A depth camera looks out of a robot's front cover, and needs a pane that protects it and makes it inconspicuous.

- Cover: 3 thick, curved to a radius of about 240 about the robot's upright axis.
- Opening, in heights above the floor: a triangle with corners at 274 (69 to each side) and 211 (on the centre line). The upper corners are rounded to 7 and the lower to 46; the opening is 0.3 larger than this all round.
- The pane must lie flush and is fitted from inside.
- Camera: front face about 20 behind the cover's surface; two lenses and a projector at height 253, on the centre line and 25 to each side.
- Mist and wiping with disinfectant; occasional knocks.
- Make 800 a year.

The pane must be transparent and survive knocks, so it is moulded in polycarbonate, tinted dark to make the camera less visible. The tint is a dye that passes near infrared, in which the camera's projector works; carbon black would blind it. Both look alike, so the grade is ordered by its transmission at the projector's wavelength, commonly 850 nm, and not by its colour alone. Some disinfectants craze polycarbonate, so only those that the grade's maker lists as safe for it may be used.

Its face follows the cover's curve and fills the opening with a gap of 0.3, which narrows to about 0.2 at the upper corners, so no ledge collects liquid. The gap itself does: it is a groove 3 deep, closed behind by the flange, and must be filled flush with neutral-cure silicone once the pane is bonded. Behind the cover a flange reaches 3.5 beyond the pane's outline. That gives about 3.2 mm of overlap for adhesive all round, with no screws in view. A knock from outside pulls on that bond.

In front of the lenses the pane is hollowed to an even 2 mm. A 2 mm border stays deeper and joins it to the flange.

The sides widen inward by 0.6 degrees, so the pane leaves its mould and enters the opening from behind. The mould parts in the flange and is fed at the flange's edge, which keeps both marks out of sight.

The model, in CadQuery:

```python
"""Sensor window, in polycarbonate with a dark dye that passes near infrared. In the result x runs across, y is the height above the floor and z points out of the cover."""

import cadquery as cq

DRAFT = 0.6  # degrees, on the deep walls of mouldings
DIP_Z = 103
COVER = 3  # the cover's wall
SHELL_R = 239.2
WINDOW_TOP, WINDOW_APEX, WINDOW_HALF, WINDOW_RADII = 274, 211, 69, (7, 46)


def base_wall(inset):
    """The cover's outer face, or a face that far inside it."""
    radius = lambda y: SHELL_R - inset + (y - DIP_Z) * 0.009
    return (
        cq.Workplane("XY")
        .polyline([(0, 60), (radius(60), 60), (radius(315), 315), (0, 315)])
        .close()
        .revolve(360, (0, 0), (0, 1))
        .translate((0, 0, -SHELL_R))
    )


def window_outline(grow):
    corners = [(-WINDOW_HALF, WINDOW_TOP), (0, WINDOW_APEX), (WINDOW_HALF, WINDOW_TOP)]
    sketch = (
        cq.Sketch()
        .polygon(corners + corners[:1])
        .vertices(">Y")
        .fillet(WINDOW_RADII[0])
        .reset()
        .vertices("<Y")
        .fillet(WINDOW_RADII[1])
        .reset()
    )
    outline = cq.Workplane("XY").add(sketch.wires().val()).toPending()
    if grow:
        outline = outline.offset2D(grow)
    return outline


def prism(outline):
    return outline.extrude(-20, taper=-DRAFT).translate((0, 0, 2))


wall = COVER
face = window_outline(0)
flange = window_outline(3.5)
hollow = window_outline(-2)

result = (
    prism(face)
    .intersect(base_wall(0))
    .union(prism(flange).intersect(base_wall(wall + 0.05)))
    .cut(base_wall(wall + 2))
    .cut(prism(hollow).intersect(base_wall(2)))
)
```
